This side member joins knee and hip in a robot's folding leg, and on its side it alone takes the drives' torque: 1,000 N m rated, 2,000 N m peak. We build 20 a year for indoor use.

Datum: the knee axis is x, and z runs to the hip axis at 585 mm; y points to the leg's back.

- Drive outputs at both axes: face at x 171, pilot 80 mm, eight M10 threads on a 106 mm circle, the first 22.5° from y.
- Shin: turns inside, up to x 168.
- Back plate: lies on the rear edge at y 93; M5 screws at x 183, z 3, 146, 293 and 417.
- Cross member inside: M6 at y −74, z 461 and 479.
- Flush outer cover: 3 mm thick, ends of 89 mm radius, M4 screws at y 0, z −77.5 and 662.5, and at y ±77.5, z 0, 146, 293, 439 and 585.

Torque enters at one end and leaves at the other, so the part is a beam bent in its own plane. A deep rim with a thin floor suits that. I mill it from 6061-T6 plate, with all pockets open to the outside.

It is 28 mm thick with ends of 93 mm radius. The rim is 9 mm wide, enough for the back plate's threads. The floor is 8 mm under the drive screws and 4 mm in the long middle window, where little stress runs.

At a back-plate screw in that window the section has about 6.0 million mm⁴. Peak torque gives 2,000,000 × 93 / 6,000,000 = 31 MPa, so stiffness and threads set the sizes, not strength.

Each M10 screw sees 2,000 / (8 × 0.053) = 4.7 kN sideways at peak, carried by friction under its clamp. At a friction of 0.15 that takes at least 4.7 / 0.15 = 31 kN a screw. A bare 16 mm head round its 11 mm hole bears on only 106 mm², and 31,000 / 106 = 292 MPa is above the 276 MPa at which 6061-T6 yields, so the head would sink in and the clamp fade. Each drive screw therefore needs a hardened washer, 20 mm across and 2 mm thick, which bears on 219 mm². Class 12.9 screws tightened to 40 kN then press with 183 MPa and hold 6.0 kN sideways; at 20 mm long they still reach 10 mm into the drive.

Round bosses of 17 mm hold the cover's threads. A 3 mm recess lets the cover lie flush, with 0.2 mm play.

CAD program (build123d, mm):

```python
"""Left thigh cheek."""

import math
from dataclasses import dataclass, replace
from build123d import *

PRESS = 0.02  # interference of a press fit, on the diameter
SLIP = 0.04  # play of a pilot or a running fit, on the diameter
LEAD_IN = 0.5  # chamfer on pilots, seats and bores
THIGH = 585
CHEEK_T, CHEEK_FLOOR, CHEEK_RIM, COVER_T, COVER_LIP, COVER_SCREW_R = 28, 8, 8, 3, 4, 77.5
THIGH_X = 171
THIGH_R = 93
BACK_PLATE_T = 5
CROSS_BAR = (438, 474)
IDLER_BEARING = (80, 100, 10)
THREAD = {2.5: (0.45, 2.9, 4.5, 5.5, 5.5, 2), 3: (0.5, 3.4, 5.5, 6.5, 6.72, 2.5), 4: (0.7, 4.5, 7, 8, 8.96, 3), 5: (0.8, 5.5, 8.5, 10, 11.2, 4), 6: (1, 6.6, 10, 11, 13.44, 5),
          8: (1.25, 9, 13, 14, 17.92, 6), 10: (1.5, 11, 16, 18, 22.4, 8)}
CAP, FLUSH, BUTTON = "ISO4762", "ISO10642", "ISO7380"
ADD = Mode.ADD
CUT = Mode.SUBTRACT
X, Y, Z = Vector(1, 0, 0), Vector(0, 1, 0), Vector(0, 0, 1)


def polar(r, angle):
    return r * math.cos(math.radians(angle)), r * math.sin(math.radians(angle))


def circle(d, at=(0, 0)):
    return Face(Wire.make_circle(d / 2, Plane(origin=(*at, 0))))


def outline(points):
    """A closed outline through (x, y) or (x, y, corner radius)."""
    face = Face(Wire.make_polygon([(*p[:2], 0) for p in points]))
    for p in points:
        if len(p) > 2 and p[2]:
            face = face.fillet_2d(p[2], [min(face.vertices(), key=lambda v: math.dist((v.X, v.Y), p[:2]))])
    return face if face.normal_at().Z > 0 else -face


def rect(x0, x1, y0, y1, r=0):
    return outline([(x0, y0, r), (x1, y0, r), (x1, y1, r), (x0, y1, r)])


def slot(a, b, width):
    a, b = Vector(*a), Vector(*b)
    u = (b - a).normalized() * width / 2
    n = Vector(-u.Y, u.X)
    return Face(Wire([Edge.make_line(a - n, b - n), Edge.make_three_point_arc(b - n, b + u, b + n), Edge.make_line(b + n, a + n), Edge.make_three_point_arc(a + n, a - u, a - n)]))


def merged(faces, less=()):
    """One sketch of several, less others."""
    sketch = faces[0].fuse(*faces[1:]) if len(faces) > 1 else faces[0]
    sketch = sketch.cut(*less) if less else sketch
    return max(Compound(list(sketch) if isinstance(sketch, list) else [sketch]).clean().faces(), key=lambda f: f.area)


def blended(face, radius, where=lambda x, y: True):
    """Rounds the sketch's sharp corners."""
    def sharp(v):
        ways = [e.tangent_at(0 if (e.position_at(0) - Vector(v)).length < 1e-4 else 1) for e in face.edges() if any((Vector(w) - Vector(v)).length < 1e-4 for w in e.vertices())]
        return len(ways) == 2 and abs(ways[0].dot(ways[1])) < 0.999
    return face.fillet_2d(radius, [v for v in face.vertices() if sharp(v) and where(v.X, v.Y)])


def across(axis, at):
    """The sketch plane square to an axis: (y, z) for x, (x, z) for y, (x, y) for z."""
    return {"x": Plane.YZ.offset(at), "y": Plane.XZ.offset(-at), "z": Plane.XY.offset(at)}[axis]


def pad(sketch, axis, start, end, mode=ADD):
    """Extrudes a sketch, or several, along an axis."""
    way = {"x": X, "y": Y, "z": Z}[axis] * math.copysign(1, end - start)
    faces = [across(axis, start) * f for f in (sketch if isinstance(sketch, list) else [sketch])]
    extrude(faces, amount=abs(end - start), dir=way, mode=mode)


def pocket(sketch, axis, start, end):
    pad(sketch, axis, start, end, CUT)


def revolved(profile):
    return Solid.revolve(Plane.XZ * outline(profile), 360, Axis.Z)


def turn(profile, at=Location(), mode=ADD):
    """Revolves a profile of (radius, z) about the z axis of a place."""
    add(at * revolved(profile), mode=mode)


def sleeve(bore, outside, z0, z1):
    return [(bore / 2, z0), (outside / 2, z0), (outside / 2, z1), (bore / 2, z1)]


def spot(point, way, x=None):
    """A place whose z axis points that way."""
    way = Vector(way).normalized()
    return Plane(origin=point, z_dir=way, x_dir=x if x is not None else X if abs(way.X) < 1e-6 else Z.cross(way)).location


def ring_of(pcd, count, z, way=Z, start=0):
    return [spot((*polar(pcd / 2, start + 360 * k / count), z), way) for k in range(count)]


def point(frame, p=(0, 0, 0)):
    return [round(v, 6) for v in (frame * Pos(*p)).position]


@dataclass(frozen=True)
class Bolts:
    """A set of like screws: each stands at a spot and passes grip before its thread takes hold."""
    kind: str
    size: float
    length: float
    grip: float
    spots: list

    @property
    def name(self):
        return {CAP: "Cap screw", FLUSH: "Flush screw", BUTTON: "Button screw"}[self.kind] + f" M{self.size}x{self.length}"

    @property
    def depth(self):
        return math.ceil(self.length + 1.5 * THREAD[self.size][0])

    def seen_from(self, frame):
        return replace(self, spots=[frame.inverse() * s for s in self.spots])

    def placed(self, frame):
        return replace(self, spots=[frame * s for s in self.spots])

    def threads(self):
        return [{"male": False, "d": self.size, "pitch": THREAD[self.size][0], "from": point(s, (0, 0, -self.grip)), "to": point(s, (0, 0, -self.depth))} for s in self.spots]


def holes(spots, profile):
    tool = revolved(profile)
    add([s * tool for s in spots], mode=CUT)


def clear(bolts, sink=0, extra=0.0):
    """Clearance holes, countersunk for flush heads; sink: the counterbore above the head's seat."""
    _, hole, _, bore, cone, _ = THREAD[bolts.size]
    top = [(hole / 2, (hole - cone) / 2), (cone / 2 + sink, sink)] if bolts.kind == FLUSH else [(hole / 2, 0), (bore / 2, 0), (bore / 2, sink)][:3 if sink else 1]
    holes(bolts.spots, [(0, -bolts.grip - extra), (hole / 2, -bolts.grip - extra), *top, (0, sink)])


def tap(bolts, through=0, lead=0.0):
    """Tapped holes: blind, with the drill's run-out, or through a wall of that thickness."""
    pitch, r, top = THREAD[bolts.size][0], bolts.size / 2, lead - bolts.grip
    if through:
        return holes(bolts.spots, sleeve(0, bolts.size, -bolts.grip - through, top))
    core, end = r - pitch / 2, -bolts.depth - 2 * pitch
    holes(bolts.spots, [(0, end), (core, end), (core, -bolts.depth), (r, -bolts.depth), (r, top), (0, top)])


def edges_at(part, axis, at, where=lambda c: True):
    """The edges that lie in the plane square to an axis."""
    k = "xyz".index(axis)
    return [e for e in part.edges() if all(abs(tuple(e.position_at(t))[k] - at) < 1e-4 for t in (0, 0.37, 1)) and where(e.position_at(0.5))]


@dataclass(frozen=True)
class Module:
    """A rotary joint module. Its output face is z = 0, and its body lies toward +z."""
    name: str
    reducer: str
    ratio: int
    rated: float  # N m at the output: the less of the reducer's permissible average torque and what the motor gives through it
    peak: float
    torque: float  # N m of the motor
    case_d: float
    case_pcd: float
    case_screw: tuple  # size, count, length
    proud: float  # how far the output stands in front of the case
    gear_end: float
    cup_d: float
    out_d: float
    out_t: float
    out_pcd: float
    out_screw: tuple  # size, count
    pilot: tuple  # diameter, height
    housing_d: float
    rear_pcd: float
    rear_screw: float
    web: float
    stator: tuple  # outside, inside, stack, overhang of the windings
    rotor_bore: float
    bearing: tuple
    tube: tuple  # outside, bore
    brake: tuple  # diameter, length
    grams: tuple  # reducer, motor, brake
    leads: tuple  # the motor's wire, its rated amps, and the width of its slot in the end shield

    stack_z = property(lambda m: m.gear_end + m.web + 1 + m.stator[3])
    stack_end = property(lambda m: m.stack_z + m.stator[2])
    shield_z = property(lambda m: m.stack_end + m.stator[3] + 1)
    shield_end = property(lambda m: m.shield_z + m.web)
    brake_end = property(lambda m: m.shield_end + m.brake[1])
    board_z = property(lambda m: m.brake_end + 7)
    front_bearing_z = property(lambda m: m.gear_end - 4)
    rear_bearing_z = property(lambda m: m.shield_end - 1 - m.bearing[2])
    spigot_z = property(lambda m: m.gear_end - 5)
    nose_d = property(lambda m: m.bearing[0] - 1)
    nose_flats = property(lambda m: round(0.92 * m.nose_d, 1))
    input_span = property(lambda m: (m.out_t + 2, m.spigot_z - 1))
    brake_span = property(lambda m: (m.shield_end + 1.5, m.brake_end + 2.5))
    lead_r = property(lambda m: m.stator[0] / 2 - 3.5 if m.case_d < 80 else m.stator[0] / 2 - 6)
    brake_lead_r = property(lambda m: m.brake[0] / 2 - 2)
    plug_x = property(lambda m: 40 if m.case_d > 100 else m.tube[0] / 2 + 11)
    standoff = property(lambda m: (m.rear_screw, m.board_z - m.shield_end - EAR_T, m.web + EAR_T + 2 * m.rear_screw))


EAR_T = 2
LEG = Module("Leg", "cycloidal reducer, hollow, frame 100, with main bearing and seal", 161, 1000, 2000, 8.2, 150, 167, (8, 8, 20), 1, 60, 122, 128, 24, 106, (10, 8), (80, 4),
             130, 122, 4, 7, (115, 88, 50, 8), 72, (40, 52, 7), (28, 24), (84, 18), (8300, 2150, 620), ("AWG16", 18, 8))
SIZE_25 = Module("Size 25", "strain wave reducer, high-torque cup unit 25, with crossed roller bearing and seal", 160, 140, 229, 1.25, 90, 81, (4, 6, 45), 5, 38, 63.5, 68, 16, 48, (5, 6), (26, 2),
                 90, 81, 3, 3, (70, 51, 18, 5), 40, (25, 37, 7), (18, 15), (48, 8), (1000, 390, 95), ("AWG18", 13, 6.5))
SIZE_20 = Module("Size 20", "strain wave reducer, high-torque cup unit 20, with crossed roller bearing and seal", 160, 64, 120, 0.6, 74, 66.5, (3, 6, 40), 4, 32, 51, 56, 13, 40, (4, 6), (22, 2),
                 74, 66.5, 2.5, 3, (60, 44, 12, 5), 33, (20, 32, 7), (14, 11.5), (44, 6), (600, 210, 60), ("AWG22", 6.5, 5.5))


def output_bolts(m, grip, kind=CAP):
    size, count = m.out_screw
    length = min(n for n in (8, 10, 12, 14, 16, 20, 25) if n >= grip + 1.1 * size)
    return Bolts(kind, size, length, grip, ring_of(m.out_pcd, count, -grip, -Z, 0 if m in (SIZE_25, SIZE_20) else 180 / count))


def output_seat(m, frame, bolts, depth, sink=0):
    """Cuts the pilot bore and the screw holes of a piece that sits on a module's output."""
    r = m.pilot[0] / 2
    turn([(0, 0), (r + LEAD_IN, 0), (r, -LEAD_IN), (r, -depth), (0, -depth)], frame, CUT)
    clear(bolts.placed(frame), sink)


IDLER_BOLTS = Bolts(FLUSH, 6, 12, 5, ring_of(LEG.out_pcd, 4, -CHEEK_FLOOR - 5, -Z, 45))
THIGH_COVER_SPOTS = [(0, -COVER_SCREW_R), (0, THIGH + COVER_SCREW_R), *((s * COVER_SCREW_R, THIGH * k / 4) for s in (1, -1) for k in range(5))]
BACK_PLATE_BOLTS = Bolts(FLUSH, 5, 12, BACK_PLATE_T, [spot((s * (THIGH_X + 12), THIGH_R + BACK_PLATE_T, THIGH * k / 4), Y) for s in (1, -1) for k in (0.02, 1, 2, 2.85)])


def end_frame(side, x, z=0):
    """A place on the part's inner face at an axis: its z points to the leg's middle, its x to the back."""
    return spot((side * x, 0, z), -side * X, Y)


def cover_bolts(spots, x, side):
    return Bolts(FLUSH, 4, 10, COVER_T, [spot((side * (x + CHEEK_T), *p), side * X) for p in spots])


def web_bolts(x, y, span, side):
    return Bolts(CAP, 6, 20, CHEEK_FLOOR, [spot((side * (x + CHEEK_FLOOR), y, z), side * X) for z in (span[0] + 9, span[1] - 9)])


CROSS_BAR_Y = -74
cross_bar_bolts = lambda side: web_bolts(THIGH_X, CROSS_BAR_Y, (CROSS_BAR[0] + 14, CROSS_BAR[1] + 14), side)


def cheek_pocket(face, spots):
    return blended(merged([face], [circle(17, p) for p in spots]), 6.5)


def axis_holes(side, frame):
    """The left cheek sits on a reducer's output, the right one on an idler hub."""
    if side > 0:
        output_seat(LEG, frame, output_bolts(LEG, CHEEK_FLOOR), CHEEK_FLOOR)
    else:
        turn(sleeve(0, IDLER_BEARING[0] + PRESS + SLIP, -CHEEK_FLOOR, 0), frame, CUT)
        tap(IDLER_BOLTS.placed(frame), through=CHEEK_FLOOR)


side = 1

at = lambda depth: side * (THIGH_X + depth)
with BuildPart() as cheek:
    pad(slot((0, 0), (0, THIGH), 2 * THIGH_R), "x", at(0), at(CHEEK_T))
    chamfer(edges_at(cheek, "x", at(CHEEK_T)), 1)
    pocket(slot((0, 0), (0, THIGH), 2 * (THIGH_R - COVER_LIP + 0.2)), "x", at(CHEEK_T - COVER_T), at(CHEEK_T))
    pocket(cheek_pocket(slot((0, 0), (0, THIGH), 2 * (THIGH_R - CHEEK_RIM - 1)), THIGH_COVER_SPOTS), "x", at(CHEEK_FLOOR), at(CHEEK_T))
    pocket(rect(-58, 58, 85, THIGH - 85, 20), "x", at(4), at(CHEEK_T))
    for z in (0, THIGH):
        axis_holes(side, end_frame(side, THIGH_X, z))
    tap(cover_bolts(THIGH_COVER_SPOTS, THIGH_X, side))
    tap(BACK_PLATE_BOLTS, through=10)
    clear(cross_bar_bolts(side))

result = cheek.part
```
